One side of a welding robot's wrist pivots on this part, which also guides an 8 mm drive shaft along the same axis at up to 5,000 rpm. Measured outwards from the wrist's centre, the wrist housing offers a 70 mm bore with its seat at 37 mm, four M4 threads on a 61 mm circle and a 50 mm grease room inside, whose mouth has a recess 54 mm across and 1.2 mm deep for a 50 × 1.5 mm O-ring; a 50 × 72 × 12 mm ball bearing sits from 47 to 59 mm in the forearm's cheek, through whose 72 mm bore the part must be fitted, and the shaft has a gear ending at 25 mm and a belt pulley starting at 69 mm. Allow 500 N across the pivot, swing of ±130°, and no grease leaking out along the shaft.

Pivot and drive shaft share an axis, so their seats belong in one piece. I turn it from C45 and grind the 50 mm journal and the outer of the two small bearing seats in one holding. The other seat opens at the far end, so it is ground in a second holding, trued to the journal.

It runs from 26 to 64 mm. Two 698 bearings sit at its ends, with their middles 32 mm apart, close to the gear on one side and the pulley on the other. Next to the inner one is a 16 mm seat for a lip seal that keeps the grease in.

The flange is 70 mm across and 5 mm thick. It centres in the housing and still passes through the 72 mm bearing bore, so the part goes in from outside after the wrist is in the fork. Its inner face squeezes the O-ring, and a 49.6 mm spigot keeps the ring from slipping into the grease room. Outside the flange, a 53 mm shoulder clears the M4 heads and backs the large bearing. A groove at 59 mm takes a 50 mm circlip, which holds the bearing's ring.

CAD program (OpenSCAD, mm):

```openscad
// Trunnion. The wrist's left pivot, which also carries the bevel shaft

$fn = 180;
eps = 0.01;

CLEAR_M4 = 4.5;
FIT = 0.04;  // play of a pilot in its seat, taken off the pilot
SLIP = 0.02;
LEAD = 0.5;  // lead-in chamfer

J5_BEARING = [50, 72, 12];
BEVEL_BEARING = [8, 19, 6];
FORK_HALF = 64;
TRUNNION_SEAT = 37;
TRUNNION_D = 70;
TRUNNION_SCREWS = [61, 4, 45];  // pitch circle, count, start angle
J5_BEARING_Y = 47;
CIRCLIP_Y = J5_BEARING_Y + J5_BEARING[2];
CIRCLIP_GROOVE = [47, 2.15];  // DIN 471, 50 x 2
BEVEL_BACK = 25;
BEVEL_ROOM = 50;
BEVEL_SEAL = [8, 16, 5];

TRUNNION_NOSE = BEVEL_BACK + 1;
BEVEL_SEAL_Y = TRUNNION_NOSE + BEVEL_BEARING[2] + 1;

// Evenly spaced spots on a pitch circle.
module on_circle(pcd, count, start = 0) {
    for (k = [0 : count - 1])
        rotate([0, 0, start + 360 * k / count])
            translate([pcd / 2, 0, 0])
                children();
}

module trunnion_profile() {
    journal = J5_BEARING[0] / 2 + 0.006;
    seat_r = (BEVEL_BEARING[1] + SLIP) / 2;
    width = BEVEL_BEARING[2];
    seal = BEVEL_SEAL[1] / 2;
    flange = TRUNNION_D / 2 - FIT / 2;
    spigot = BEVEL_ROOM / 2 - 0.2;
    y0 = TRUNNION_NOSE;
    y1 = FORK_HALF;

    polygon([
        [seat_r + LEAD, y0],
        [15, y0],
        [16, y0 + 1],
        [16, TRUNNION_SEAT - 3],
        [spigot - LEAD, TRUNNION_SEAT - 3],
        [spigot, TRUNNION_SEAT - 3 + LEAD],
        [spigot, TRUNNION_SEAT],
        [flange - LEAD, TRUNNION_SEAT],
        [flange, TRUNNION_SEAT + LEAD],
        [flange, TRUNNION_SEAT + 5],
        [26.5, TRUNNION_SEAT + 5],
        [26.5, J5_BEARING_Y],
        [journal, J5_BEARING_Y],
        [journal, y1 - 1],
        [journal - 1, y1],
        [seat_r + LEAD, y1],
        [seat_r, y1 - LEAD],
        [seat_r, y1 - width],
        [seal, y1 - width],
        [seal, y1 - width - 1],
        [6.5, y1 - width - 1],
        [6.5, BEVEL_SEAL_Y + BEVEL_SEAL[2]],
        [seal, BEVEL_SEAL_Y + BEVEL_SEAL[2]],
        [seal, y0 + width + LEAD],
        [seal + LEAD, y0 + width],
        [seat_r, y0 + width],
        [seat_r, y0 + LEAD]
    ]);
}

module trunnion() {
    difference() {
        rotate_extrude()
            difference() {
                trunnion_profile();
                // circlip groove
                translate([CIRCLIP_GROOVE[0] / 2, CIRCLIP_Y])
                    square([(TRUNNION_D - CIRCLIP_GROOVE[0]) / 2, CIRCLIP_GROOVE[1]]);
            }

        // flange screws
        on_circle(TRUNNION_SCREWS[0], TRUNNION_SCREWS[1], TRUNNION_SCREWS[2])
            translate([0, 0, TRUNNION_SEAT - eps])
                cylinder(d = CLEAR_M4, h = 5 + 2 * eps);
    }
}

trunnion();
```
